The saw end of a pipe mill's bed needs its top plate. A saw carriage of about 170 kg (estimate) runs on it, pushed with 1.8 kN, at peak 5.4 kN.

Datum: top face z 0, pipe centreline x 0, front edge y 0.

- Below, at z −15: 120 mm box beams centred on x −123 and 327, cross members on y 600 and 1,250, an end plate from y 2.
- Behind: the next plate, from y 1,610, x −380 to 387.
- Two parallel rails, 20 × 1,500, on x ±130 from y 67; soles at z −3.5; M5 every 60, first at 35.
- With soles at z −1 and M8 at x ±35: servo bracket, 90 wide, y −14 to 98, screws at 28 and 62; end blocks, 88 wide, y 107 to 142 (screws 115, 134) and 1,137 to 1,163 (screws 1,150). The rear block slides on from 40 further back.
- Limit sensors: M3 at x −163, y 148, 160, 1,457, 1,469.
- Cable saddles: M5 at (−302, 1,598), (−195, 1,526).

Indoors; 20 a year.

Rails, end blocks and servo bracket must keep their heights and directions to each other, yet the plate is welded to the beams, and welding distorts it. So I cut it from 20 mm S235 plate and face it to 15 mm only after welding and stress relief. All seats and threads are cut in that same set-up.

Each rail seat is 3.5 mm deep and 21 mm wide. The 20 mm rail is pushed against the left edge, which makes it straight and parallel to the other; the spare millimetre is on the right. Below it 11.5 mm of plate remains, more than two diameters of thread for the M5 screws.

The blocks and the bracket get seats 1 mm deep with the same locating edge. The rear one runs on for over 40 mm, so the end block can slide onto its screw.

The plate is 570 mm wide over the beams. From y 735 to 1,050 it widens on the left to meet the next plate. Its front edge ends in a lip 6 mm thick, 2 mm proud of the bed.

The part in CadQuery (millimetres):

```python
"""Saw deck."""

import math

import cadquery as cq

DECK_T = 15
BED_LEFT = -183
BED_RIGHT = 387
SHELF_LEFT, SHELF_Y = -380, (735, 1050, 1950, 2150)  # the deck widens beside the saw
SAW_DECK_L = 1610  # the deck under the saw is a thicker plate, faced level with the rest in the welded bed
NOSE_T, NOSE_L = 6, 2  # its front edge stands proud of the bed's end
RAIL_X = 130
RAIL_Y = 67
RAIL_L = 1500
RAIL_W = 20
RAIL_SEAT, SUPPORT_SEAT = 3.5, 1  # depths of the seats of the rails, and of end blocks and servo bracket; all are milled in one set-up with the face
FREE_SLIDE = 40  # the free end block slides so far along its seat onto the screw
RAIL_HOLES = [35 + 60 * k for k in range(25)]
SCREW_Y = 144
SCREW_L = 1000
SUPPORT_W = 88
SUPPORT_HOLE_X = 35
FIXED_Y = (-37, -2)
FIXED_HOLES_Y = (-10, -29)
FREE_Y = SCREW_Y + SCREW_L + 6
FREE_T = 26
SERVO_Y = -14
BRACKET_W = 90
BRACKET_END_Y = 98
BRACKET_SCREWS_Y = (28, 62)
NUT_Y = 930
NUT_FLANGE = 12
NUT_NOSE = 10
NUT_L = 51
BUFFER_T, BUFFERS_Y = 10, (SCREW_Y - 2, FREE_Y - FREE_T / 2)
CARRIAGE_FORWARD = NUT_Y - NUT_FLANGE - NUT_NOSE - BUFFERS_Y[0] - BUFFER_T
CARRIAGE_BACK = BUFFERS_Y[1] - BUFFER_T - NUT_Y - NUT_L
SENSOR_X = -163
SENSOR_SCREWS_Y = (-24, -36)
OVERRUN = 25
VANE_Y = (915, 1312)
SENSORS = [(VANE_Y[0] - CARRIAGE_FORWARD + OVERRUN, 1), (VANE_Y[1] + CARRIAGE_BACK - OVERRUN, -1)]  # y, and which way it faces
SADDLE_SCREW_X = 18
DECK_SADDLES = [(SHELF_LEFT + 60, 1598, 0), (-208, 1538, -42)]  # x, y, and angle seen from above


def deck_seat(x, width, span, depth):
    """What is screwed onto it lies against its left edge"""
    left, ends = x - width / 2, (span[0] - 6, span[1] + 6)
    return (
        cq.Workplane("XY")
        .box(width + 1, ends[1] - ends[0], depth, centered=False)
        .edges("|Z")
        .fillet(6)
        .translate((left, ends[0], -depth))
    )


DECK_SEATS = [
    *[(x, RAIL_W, (RAIL_Y, RAIL_Y + RAIL_L), RAIL_SEAT) for x in (-RAIL_X, RAIL_X)],
    (0, BRACKET_W, (SERVO_Y, BRACKET_END_Y), SUPPORT_SEAT),
    (0, SUPPORT_W, [SCREW_Y + y for y in FIXED_Y], SUPPORT_SEAT),
    (0, SUPPORT_W, (FREE_Y - FREE_T / 2, FREE_Y + FREE_T / 2 + FREE_SLIDE), SUPPORT_SEAT),
]
SAW_DECK = [(BED_LEFT, 0), (BED_RIGHT, 0), (BED_RIGHT, SAW_DECK_L), (SHELF_LEFT, SAW_DECK_L), (SHELF_LEFT, SHELF_Y[1]), (BED_LEFT, SHELF_Y[0])]

sides = (-1, 1)
deck = cq.Workplane("XY").polyline(SAW_DECK).close().extrude(-DECK_T)
deck = deck.cut(
    cq.Workplane("XY", origin=(BED_LEFT, 0, -DECK_T))
    .box(BED_RIGHT - BED_LEFT, NOSE_L, DECK_T - NOSE_T, centered=False)
)
for seat in DECK_SEATS:
    deck = deck.cut(deck_seat(*seat))

rail_holes = [(s * RAIL_X, RAIL_Y + y) for s in sides for y in RAIL_HOLES]
support_holes = [
    (s * SUPPORT_HOLE_X, y)
    for s in sides
    for y in (*BRACKET_SCREWS_Y, *(SCREW_Y + y for y in FIXED_HOLES_Y), FREE_Y)
]
sensor_holes = [(SENSOR_X, y + way * screw_y) for y, way in SENSORS for screw_y in SENSOR_SCREWS_Y]
# The thread for each saddle's screw, through the deck
saddle_holes = [
    (x + SADDLE_SCREW_X * math.cos(math.radians(a)), y + SADDLE_SCREW_X * math.sin(math.radians(a)))
    for x, y, a in DECK_SADDLES
]

for points, d in (
    (rail_holes, 5),  # rail bed 20
    (support_holes, 8),  # BK 20 and BF 20 base
    (sensor_holes, 3),
    (saddle_holes, 5),
):
    deck = deck.cut(cq.Workplane("XY").pushPoints(points).circle(d / 2).extrude(-DECK_T))

result = deck
```
